Hold the battery pack up against the underside of a robot's chassis plate. Datum: the plate's underside, at the middle of the pack. The pack measures 168 mm in x, 70 in y and 20 high, and weighs 470 g. Foam 2 mm thick when fitted lies between it and the plate, so its lower face is 22 mm down. The plate offers four M4 threads at x ±96, y ±22. The pack's leads leave its rear face at x = 59, about 12 mm down, and must stay free. A cover lies 31 mm below the plate. The robot runs indoors over door sills; allow five times the pack's weight, 23 N. Technicians change packs, so it must come off from below. We need 1,500 a year.

The pack needs a floor, four sides and a way off from below, in little height. I fold a hat from 1.5 mm DC01, laser-cut and zinc-plated; at this volume no die is needed. Its floor sits 22 mm down, so the foam is squeezed to 2 mm and the pack cannot rattle. The whole hat takes 23.5 of the 31 mm.

Inside it is 169 mm long, which leaves the pack 0.5 mm at each end. The feet turn outward and have 4.5 mm holes for the four M4 screws, where a driver reaches them from below.

Lips along front and rear keep the pack from sliding out in y. They are 60 mm wide, so they end at x = 30, well short of the leads at 59. As a plain 71 mm strip over 169 mm, the floor sees 23 × 169 / 8 = 486 N mm, or 18 MPa, which leaves DC01 ample room for the foam's pressure.

The part in CadQuery (millimetres):

```python
"""Battery strap. A hat that clamps the pack under the chassis; its origin is on the chassis' underside."""

import cadquery as cq

SIDES = (1, -1)  # left, right
BATTERY, BATTERY_Y, STRAP_T, STRAP_W = (168, 70, 20), -73, 1.5, 71
CUSHION = 2
STRAP_SCREWS = [(s * 96, BATTERY_Y + y) for s in SIDES for y in (-22, 22)]

half, high, t = BATTERY[0] / 2 + 0.5, BATTERY[2] + CUSHION, STRAP_T
end = half + 2 * t + 15  # the tip of each foot
lip = STRAP_W / 2 + 2 * t  # the outside of each side lip
lip_top = -high + t + 9

# The hat: floor, walls and feet
strap = (
    cq.Workplane("XZ")
    .polyline([
        (end, 0), (half, 0), (half, -high), (-half, -high), (-half, 0), (-end, 0),
        (-end, -t), (-half - t, -t), (-half - t, -high - t),
        (half + t, -high - t), (half + t, -t), (end, -t),
    ])
    .close()
    .extrude(STRAP_W / 2, both=True)
    .edges("|Y and (not (<Z or >Z or <X or >X))").fillet(t)
    .edges("|Y and (<Z or >Z) and (not (<X or >X))").fillet(2 * t)
    .edges("|Z and (<X or >X)").fillet(3)
)

# The lips along the floor's long sides
lips = (
    cq.Workplane("YZ")
    .polyline([
        (-lip, lip_top), (-lip, -high - t), (lip, -high - t), (lip, lip_top),
        (lip - t, lip_top), (lip - t, -high), (-lip + t, -high), (-lip + t, lip_top),
    ])
    .close()
    .extrude(60 / 2, both=True)
    .edges("|X and (not (<Z or >Z))").fillet(t)
    .edges("|X and <Z").fillet(2 * t)
    .edges("|Y and >Z").fillet(3)
)

screws = (
    cq.Workplane("XY")
    .pushPoints([(x, y - BATTERY_Y) for x, y in STRAP_SCREWS])
    .circle(4.5 / 2)
    .extrude(-t)
)

result = strap.union(lips).cut(screws)
```
